The front of a 3 kg robot's torso needs a white cover, 150 a year. It goes on from the front after arms and head are mounted. Lying face down, the robot rests up to 30 N on it.

Datum: middle of the shoulder axis; x forward, y left, z up, mm.

- Frame: M2.5 threads facing outward at y ±54.5, at (x, z) = (11, -36) and (-13, -36). A bridge on top, at z 19, can take blows from above.
- Shoulder horns, 22 across, come out sideways on the datum axis; the arms' brackets turn beyond y ±57.5.
- The neck's horn, 22 across, comes out upward at x 0, y 0. The head sweeps down to z 23.6.
- The back cover begins at x -28.3, 113 wide and 23 high above the datum. Its tongue slides 3.5 forward under your edge.
- A loudspeaker faces forward at z -31.
- Hips and thighs need the underside open.

At 150 a year a mould for this rounded shell doesn't pay, so it is printed in white resin with a 1.5 mm wall.

The cover has to pass three horns on its way back. Each side and the top therefore have a slot 25 mm wide, open to the rear, which leaves 1.5 mm on each side of a 22 mm horn. The sides stand at y ±56.5, 1 mm inside the turning arm brackets.

From the rear edge to the shoulder axis the section stays the same, so the back cover's tongue slides in straight. Further forward it rounds off to the chest.

Four bosses reach in to the frame's threads, with counterbores 0.5 mm deep for the screw heads. A button head 1.4 mm high stands 0.9 mm out of them and ends at y ±57.4, 0.1 mm short of the plane beyond which the arm brackets turn, so use no taller head. Two ribs, 2 mm thick, hang from the roof at y ±32 and end 0.2 mm above the frame's bridge. A blow from above closes that gap and goes into the frame.

Five slots in front let the loudspeaker's sound out. Each side also has a small notch in front and another at the seam.

The part in CadQuery (millimetres):

```python
"""Chest cover."""

import math
import cadquery as cq

SHOULDER_Y = 82
NECK_Z = 50.5
M25_CLEAR = 2.7
BOSS_D = 7.6
WELL_D = 5.2
FLANGE = 15
HORN = 21
THIN = 1.5
NECK_REACH = 27
SHOULDER_REACH = 24.5
CHEST_SIDE = SHOULDER_Y - SHOULDER_REACH - HORN + FLANGE
CHEST_TOP = NECK_Z - NECK_REACH - HORN + FLANGE
CHEST_COVER_SCREWS, COVER_STANDOFF = [(11, -36), (-13, -36)], 3
SPEAKER_Z = -31
WALL = 1.5
TORSO_HALF, TORSO_TOP, TORSO_SEAM, TORSO_R, WAIST_Z = 56.5, 22.8, -28, 7, -57
CHEST_ROWS = [
    *((x, 23, 22.6, TORSO_HALF, -80, TORSO_HALF, TORSO_R, 16) for x in range(TORSO_SEAM, 1, 7)), (7, 22.8, 22, TORSO_HALF, -80, TORSO_HALF, 8, 18),
    (14, 21.8, 18.5, TORSO_HALF, -80, TORSO_HALF, 10, 21), (21, 18, 11, 55.6, -79, 55.6, 13, 24), (30, 7, -1, 49.5, -77, 48, 19, 28),
    (38, -4, -11, 39, -73, 35, 22, 26), (44, -16, -20, 26, -66, 21, 17, 16), (47, -25, -27, 14, -56, 10, 9, 8),
]
CHEST_NOTCH, SEAM_NOTCH = (26, -45), (-34, -18, 11.5, 15.5, 0.8)
TONGUE_PLAY = 0.2
CHEST_RIB_Y = 32


def outline(plane, corners):
    """A closed wire on a workplane from corners (x, y) or (x, y, radius)."""
    points, turns = [cq.Vector(c[0], c[1]) for c in corners], []
    for k, here in enumerate(points):
        radius = corners[k][2] if len(corners[k]) > 2 else 0
        back, on = (points[k - 1] - here).normalized(), (points[(k + 1) % len(points)] - here).normalized()
        if not radius:
            turns.append([here])
            continue
        half = math.acos(back.dot(on)) / 2
        leg, depth = radius / math.tan(half), radius / math.sin(half) - radius
        turns.append([here + back * leg, here + (back + on).normalized() * depth, here + on * leg])
    path = plane.moveTo(turns[0][0].x, turns[0][0].y)
    for k, turn in enumerate(turns):
        if k:
            path = path.lineTo(turn[0].x, turn[0].y)
        if len(turn) > 1:
            path = path.threePointArc((turn[1].x, turn[1].y), (turn[2].x, turn[2].y))
    return path.close()


def oblong(plane, x0, x1, y0, y1, radius=0):
    return outline(plane, [(x0, y0, radius), (x1, y0, radius), (x1, y1, radius), (x0, y1, radius)])


def inset(corners, depth):
    """Corners (x, y, radius) of a convex outline, moved in by a wall."""
    points, moved = [cq.Vector(c[0], c[1]) for c in corners], []
    for k, here in enumerate(points):
        back, on = (points[k - 1] - here).normalized(), (points[(k + 1) % len(points)] - here).normalized()
        there = here + (back + on).normalized() * (depth / math.sin(math.acos(back.dot(on)) / 2))
        moved.append((there.x, there.y, corners[k][2] - depth))
    return moved


def side_plane(y):
    """Sketches in (x, z) at that y; extrusions run toward -Y."""
    return cq.Workplane("XZ", origin=(0, y, 0))


def rods(diameter, y, length):
    return side_plane(y).pushPoints(CHEST_COVER_SCREWS).circle(diameter / 2).extrude(-length)


def chest_section(plane, row, depth):
    _, ridge, shoulder, wide, belly, narrow, upper_r, lower_r = row
    corners = [(narrow, belly, lower_r), (wide, shoulder, upper_r), (0, ridge, wide), (-wide, shoulder, upper_r), (-narrow, belly, lower_r)]
    return outline(plane, inset(corners, depth)).val()


def chest_body(wall=0):
    sections = []
    for k, row in enumerate(CHEST_ROWS):
        before, after = CHEST_ROWS[max(k - 1, 0)], CHEST_ROWS[min(k + 1, len(CHEST_ROWS) - 1)]
        slope = math.atan2(before[3] - after[3], after[0] - before[0])
        plane = cq.Workplane("YZ", origin=(row[0] - wall * math.sin(slope), 0, 0))
        sections.append(chest_section(plane, row, wall * math.cos(slope)))
    return cq.Workplane(obj=cq.Solid.makeLoft(sections))


def wells(y, s, clear, floor=WALL):
    """Counterbored holes for the screws that hold a cover on its seats."""
    return rods(clear + 0.2, y, 12 * s).union(rods(WELL_D, y + floor * s, 12 * s))


part = chest_body().cut(chest_body(WALL))

# open below for the hips, and slotted to slide over the shoulder horns
hips = [(-40, WAIST_Z), (-40, -90), (30, -90), (24, -72, 6), (12, WAIST_Z, 6)]
part = part.cut(outline(side_plane(0), hips).extrude(60, both=True))
part = part.cut(oblong(side_plane(0), -50, 12.5, -12.5, 12.5, 12).extrude(60, both=True))
part = part.cut(oblong(side_plane(0), *SEAM_NOTCH).extrude(60, both=True))
part = part.cut(oblong(cq.Workplane("XY", origin=(0, 0, 15)), -50, 12.5, -12.5, 12.5, 12).extrude(15))

for s in (1, -1):
    seat_y = s * (CHEST_SIDE + COVER_STANDOFF)
    part = part.union(rods(BOSS_D, seat_y, s)).cut(wells(seat_y, s, M25_CLEAR))

# ribs that bear on the frame's bridge
bridge, roof = CHEST_TOP + THIN + TONGUE_PLAY, TORSO_TOP - 1
for y in (CHEST_RIB_Y, -CHEST_RIB_Y):
    rib = outline(side_plane(y), [(-19, roof), (-15, bridge), (5, bridge), (5, roof)])
    part = part.union(rib.extrude(1, both=True))

part = part.cut(side_plane(0).pushPoints([CHEST_NOTCH]).slot2D(6, 2, 90).extrude(60, both=True))

# speaker grille
grille = cq.Workplane("YZ", origin=(42, 0, SPEAKER_Z - 4)).rarray(1, 4, 1, 5).slot2D(15, 1.8).extrude(10)
part = part.cut(grille)

result = part
```
